- Inner half of a robot's left shin; it closes the shin and carries one side of the ankle's mechanism.
- Datum: the joint plane with the outer half, and the knee axis. Places are mm ahead / below.
- Outer half: M3 threads at 45/34, 27/30, -9/110, -7/170 and -7/222; a 4 mm dowel at 36/32, 4.5 proud.
- Crank at 10/60: a 15 mm journal in a bearing 15 x 32 x 9, which starts at the joint plane. The crank's 8 mm pin, 22 from that axis, swings 45 degrees up and down from straight ahead; its end lies 0.5 outboard of the plane and must not slide out.
- Ankle at 0/272: a 12 mm hinge pin enters 3 deep from a face 3.9 outboard of the plane, clamped by an axial M4 screw.
- Loads: 2.1 kN at the crank's bearing, 3.3 kN at the hinge pin.
- 300 a year.

This looks like a lid but works as a second cheek. The hinge pin's seat bears on only 2 mm between chamfers: 3,300 / (12 x 2) = 140 MPa, repeated at each step. That rules out plastic, and 7075 carries it with a margin. It is milled from plate, since 300 a year don't pay for a casting tool.

The plate is 8 mm thick at the calf and tapers to about 4.5 at the ankle. Pockets follow the walls and step with the taper, down to a floor of 2 mm, and leave bosses for the lower screws. At the crank the outside swells to 13 mm, so that the 9 mm bearing seat still has a floor.

A curved pocket lightens the metal round that bearing everywhere except in front. There the flat land stays, 0.5 mm from the swinging pin's end, and keeps the pin in without a clip.

The model, in build123d:

```python
"""Shin cover left. x runs outboard, and the joint plane lies at x = -8; y runs back and z up from the knee axis."""

import math
from functools import cache
from build123d import *

SHIN = 272
LEG_X = 10  # middle of the leg
LEFT, RIGHT = 1, -1
SIDES = {LEFT: "left", RIGHT: "right"}
CLEAR = {2: 2.4, 2.5: 2.9, 3: 3.4, 4: 4.5, 5: 5.5, 6: 6.6, 8: 9.0}
COUNTERBORE = {2: 4.3, 3: 6.0, 4: 8.0, 5: 10.0, 6: 11.0, 8: 14.0}
LEAD = 0.5  # lead-in chamfers
BOND = 0.03  # play of a bearing's seat in aluminium, for retaining compound
DOWEL = 0.02  # a dowel's reamer: under size where it is pressed, over size where it slips
LINK_WALL, BAY_R, LAND = 2.5, 5.5, 4  # what the bays leave of a link's walls, their corners, and the radius that stands round a cover's screw
BALL_BEARINGS = {"686": (6, 13, 5), "6800": (10, 19, 5), "6801": (12, 21, 5), "6901": (12, 24, 6), "6002": (15, 32, 9)}  # ISO 15
THIGH_EDGE = 3
KNEE_PIN_HOLE, ANKLE_PIN_HOLE, DOWEL_TIGHT, DOWEL_SLIP = (round(d, 2) for d in (10 - DOWEL, 8 - DOWEL, 4 - DOWEL, 4 + DOWEL))
SHIN_DOWEL = (-36, -32)
DOWEL_DEPTH = 5.5
WASHER, END_PLAY = 1, 0.1
ANKLE_SEAT = 3
SHIN_IN = -16
SHIN_SPLIT = -8
SHIN_TAPER = 4
CALF = (-10, -60)
CALF_R = 34
CALF_DISC = -21
ANKLE_R = 13
CRANK_BEARING = "6002"
TAPER_TOP = -117
SHIN_HOLLOW = (-339, -170, 305)  # its front edge
SHIN_FLOORS = (29.3, -11.3)  # of the bays in shin and cover
SHIN_STEPS = [((-28.7, -195), 30.4, -12.2), ((-32, -150), 31.6, -13.2)]  # they step up with the taper: from what front corner, to where across in either
SHIN_SCREWS = [(-45, -34), (-27, -30), (9, -110), (7, -170), (7, -222)]
ANKLE_HUB = 26
CUT, KEEP = Mode.SUBTRACT, Mode.INTERSECT
X = Vector(1, 0, 0)


def facing(origin, z, y=None):
    """A plane by its normal and, if it matters, its y."""
    return Plane(origin, z_dir=z) if y is None else Plane(origin, x_dir=Vector(y).cross(Vector(z)), z_dir=z)


def side_at(x):
    """Sketches in (y, z)."""
    return Plane.YZ.offset(x)


def front_at(y):
    """Sketches in (x, z); its normal points forward."""
    return Plane.XZ.offset(-y)


def polar(r, angle):
    return r * math.cos(math.radians(angle)), r * math.sin(math.radians(angle))


def spots(plane, points, flip=False):
    """Places on a plane, for holes and screws, which run against its normal (flip: along it)."""
    return [plane.location * Pos(*p) * Rot(180 * flip, 0, 0) for p in points]


def closed(runs):
    """A face from points and three-point arcs, joined by lines."""
    edges = [Edge.make_three_point_arc(*r) for r in runs if len(r) == 3]
    edges += [Edge.make_line(a[-1], b[0]) for a, b in zip(runs, runs[1:] + runs[:1]) if (a[-1] - b[0]).length > 1e-6]
    face = Face(Wire(edges))
    return face if face.normal_at().Z > 0 else -face


def outline(*corners):
    """A polygon; a third number rounds that corner."""
    points, runs = [Vector(c[0], c[1]) for c in corners], []
    for k, (corner, p) in enumerate(zip(corners, points)):
        if len(corner) == 2:
            runs.append([p])
            continue
        a, b = (points[k - 1] - p).normalized(), (points[(k + 1) % len(points)] - p).normalized()
        r, half = corner[2], math.acos(a.dot(b)) / 2
        runs.append([p + a * (r / math.tan(half)), p + (a + b).normalized() * (r / math.sin(half) - r), p + b * (r / math.tan(half))])
    return closed(runs)


def belt(*circles):
    """The outline of a belt laid anticlockwise round circles (x, y, r); a negative r is a hollow, and 0 a corner."""
    normals = []
    for a, b in zip(circles, circles[1:] + circles[:1]):
        run = Vector(b[0] - a[0], b[1] - a[1])
        normals.append(math.degrees(math.atan2(run.Y, run.X) - math.acos((a[2] - b[2]) / run.length)))
    runs = []
    for k, (x, y, r) in enumerate(circles):
        turn = (normals[k] - normals[k - 1]) % 360 - 360 * (r < 0)
        runs.append([Vector(x, y) + Vector(*polar(r, normals[k - 1] + turn * f)) for f in ((0, 0.5, 1) if r else (0,))])
    return closed(runs)


def arc_slot(radius, start, end, r):
    """A slot along a circle, anticlockwise between two angles."""
    def tip(angle, turn):
        return [Vector(*polar(radius, angle)) + Vector(*polar(r, angle + turn + a)) for a in (0, 90, 180)]

    outer, inner = ([Vector(*polar(radius + side * r, a)) for a in (start, (start + end) / 2, end)[::side]] for side in SIDES)
    return closed([outer, tip(end, 0), inner, tip(start, 180)])


def disc(r, x=0, y=0):
    return Face(Wire.make_circle(r, Plane((x, y, 0))))


def pad(plane, sketch, amount, mode=Mode.ADD):
    """Extrudes a sketch, or several, from a plane."""
    faces = [plane * s for s in (sketch if isinstance(sketch, list) else [sketch])]
    return extrude(faces, amount=amount, dir=plane.z_dir, mode=mode)


def turned(*profile, at=(Location(),), mode=Mode.ADD):
    """Revolves a profile of (r, z) about the z axis of each place."""
    solid = revolve(Plane.XZ * outline(*profile), Axis.Z, mode=Mode.PRIVATE).solid()
    copies = [solid.moved(place) for place in at]
    if mode != Mode.PRIVATE:
        add(copies, mode=mode)
    return copies[0]


def tube(inner, outer, z0, z1, **how):
    return turned((inner / 2, z0), (outer / 2, z0), (outer / 2, z1), (inner / 2, z1), **how)


def drilled(places, d, depth):
    tube(0, d, 0, -depth, at=places, mode=CUT)


def bored(places, d, depth):
    """A seat with its lead-in."""
    turned((0, 0), (d / 2 + LEAD, 0), (d / 2, -LEAD), (d / 2, -depth), (0, -depth), at=places, mode=CUT)


def counterbored(seats, m, grip, above):
    """Holes for cap screws whose heads bear on the places."""
    r, big = CLEAR[m] / 2, COUNTERBORE[m] / 2
    turned((0, above), (big, above), (big, 0), (r, 0), (r, -grip), (0, -grip), at=seats, mode=CUT)


def bearing_seat(size, plane):
    """The outer ring slides in, so that the cover comes off by its screws alone; the inner ring runs clear."""
    _, outside, width = BALL_BEARINGS[size]
    bored([plane.location], outside + BOND, width)
    drilled([plane.location], outside - 3, width + 0.5)


ANKLE_FORK = (LEG_X - ANKLE_HUB / 2 - WASHER - END_PLAY, LEG_X + ANKLE_HUB / 2 + WASHER + END_PLAY)
SHIN_SEATS = spots(side_at(SHIN_SPLIT - 2), SHIN_SCREWS, flip=True)
ANKLE_BOLT = spots(side_at(SHIN_SPLIT - 2.5), [(0, -SHIN)], flip=True)


def bay_corners(*points):
    return [(y, z, BAY_R) for y, z in points]


def flare(r, x0, x1, reach, centre, within):
    """A hollow blend from a barrel of radius r down to a link's side at x0; the link's rounded edge ends at its foot."""
    foot = x0 - math.copysign(THIGH_EDGE + 1, x1 - x0)
    blend = Plane.XZ * closed([[Vector(0, foot)], [Vector(r + reach + 8, foot)], [Vector(r + reach, x0), Vector(r + 0.35 * reach, x0 + 0.33 * (x1 - x0)), Vector(r, x1)], [Vector(0, x1)]])
    cone = revolve(blend, Axis.Z, mode=Mode.PRIVATE).moved(spots(Plane.YZ, [centre])[0])
    add(cone & pad(side_at(foot), within, x1 - foot, Mode.PRIVATE))


def shin_outline():
    return belt((*CALF, CALF_R), (-48, -31, 6), (*SHIN_HOLLOW[:2], -SHIN_HOLLOW[2]), (-16, 30 - SHIN, 12), (0, -SHIN, ANKLE_R), (64, -112, -50))


def shin_bay():
    """Follows the walls from the round about the crank's bearing down, round the bosses of the lower screws."""
    upper, middle, lower = ((*at, -LAND) for at in SHIN_SCREWS[2:])
    return belt(*bay_corners((8.2, -95.2)), (*CALF, -CALF_R), *bay_corners((-35.2, -90.5)), (*SHIN_HOLLOW[:2], -SHIN_HOLLOW[2] - LINK_WALL), *bay_corners((-21, -228.5), (-0.1, -228.5)), lower,
                *bay_corners((5.3, -212.5), (5.5, -179.5)), middle, *bay_corners((5.6, -160.5), (5.9, -119.1)), upper, *bay_corners((7, -100.6)))


def shin_step(y, z):
    return outline((-36, -95, BAY_R), (y, z, BAY_R), (2, z, BAY_R), (2, -95, BAY_R))


@cache
def make_shin_cover():
    with BuildPart() as piece:
        pad(side_at(SHIN_IN), shin_outline(), SHIN_SPLIT - SHIN_IN)
        pad(front_at(60), outline((SHIN_SPLIT, 0), (SHIN_IN, 0), (SHIN_IN, TAPER_TOP, 400), (SHIN_IN + SHIN_TAPER, -SHIN - 20), (SHIN_SPLIT, -SHIN - 20)), 120, KEEP)
        fillet([e for e in piece.edges() if e.bounding_box().max.X < SHIN_SPLIT - 1 and e.bounding_box().size.Z > 0.01], 2)
        flare(CALF_R - 4, SHIN_IN, CALF_DISC, 14, CALF, shin_outline())
        pad(side_at(SHIN_SPLIT), shin_bay(), SHIN_FLOORS[1] - SHIN_SPLIT, CUT)
        for corner, _, x in SHIN_STEPS:
            pad(side_at(SHIN_SPLIT), shin_step(*corner), x - SHIN_SPLIT, CUT)
        pad(side_at(SHIN_SPLIT), Pos(*CALF) * arc_slot(23.3, -115, 115, 4.4), -10, CUT)  # the land in front keeps the crank's pin in
        bearing_seat(CRANK_BEARING, facing((SHIN_SPLIT, *CALF), X))
        drilled(spots(side_at(SHIN_SPLIT), [SHIN_DOWEL]), DOWEL_SLIP, DOWEL_DEPTH)
        pad(side_at(SHIN_SPLIT), disc(8.5, 0, -SHIN), ANKLE_FORK[0] - SHIN_SPLIT)
        counterbored(SHIN_SEATS, 3, 2, 12)
        bored(spots(side_at(ANKLE_FORK[0]), [(0, -SHIN)]), 12, ANKLE_SEAT)
        counterbored(ANKLE_BOLT, 4, 4, 10)
    return piece.part


result = make_shin_cover()
```
